In the oil gauge of a sealed transformer, a float lifts a thin rod with two coloured flags. This is the float.

It moves in an upright tube of 38 bore. Above it is a fixed guide with a 4.3 centre hole for the rod and six 9.5 holes on a 22 circle for oil and gas. Heights are from the guide's underside, at normal oil level. The 4 mm rod comes down to -49. Rod and flags weigh 11 g. From there the float rises 5, until it stops against the guide, and sinks 25. The tube and its socket are clear down to -147.

When the relief valve opens, 350 mm² must stay free past the float and into the guide's holes, even with the float fully up.

The mineral oil weighs 0.87 kg a litre and may reach 100 °C. The gauge is not serviced for decades. 500 a year.

Closed-cell nitrile foam suits the job: it stands hot mineral oil, and a damaged skin does not flood it as it would a hollow float. It is foamed in a shut mould, and then drilled for the rod.

The body is 28 across and 80 high. Round it remains a ring of π/4 x (38² - 28²) = 518 mm², enough for the relief flow. Sunk fully, it displaces 49 cm³, or 43 g of oil. Less 11 g for rod and flags, 32 g are left for the foam's own weight and for friction.

A neck, 12 across and 8 high, meets the guide first. The guide's holes begin 6.25 from the axis, just outside the neck, so they stay open when the float is up. A flat top would choke them.

The rod is glued into a blind hole, 4.1 across and 44 deep. Half the float's height keeps it upright in the soft foam. The body's edges are rounded to 5.

CAD program (FreeCAD, mm):

```python
"""Float. Its underside lies on z = 0, which is 93 below the guide's underside at normal oil level."""

import FreeCAD as App
import Part
from FreeCAD import Vector

CHAMFER = 1.5
FLOAT_D, FLOAT_H, FLOAT_R = 28, 88, 5
FLOAT_NECK_D, FLOAT_NECK_H = 12, 8  # it keeps the risen float off the guide's holes
FLOAT_BORE = 4.1

r, neck, bore, shoulder = FLOAT_D / 2, FLOAT_NECK_D / 2, FLOAT_BORE / 2, FLOAT_H - FLOAT_NECK_H

# Body, rounded at both ends
body = Part.makeCylinder(r, shoulder)
body = body.makeFillet(FLOAT_R, [e for e in body.Edges if isinstance(e.Curve, Part.Circle)])

# Neck, with a fillet at its root
body = body.fuse(Part.makeCylinder(neck, FLOAT_NECK_H, Vector(0, 0, shoulder))).removeSplitter()
root = [
    e for e in body.Edges
    if isinstance(e.Curve, Part.Circle)
    and abs(e.Curve.Radius - neck) < 1e-6
    and abs(e.CenterOfMass.z - shoulder) < 1e-6
]
body = body.makeFillet(CHAMFER, root)

# Blind bore from the top
result = body.cut(Part.makeCylinder(bore, FLOAT_H / 2, Vector(0, 0, FLOAT_H / 2)))
Part.show(result)
```
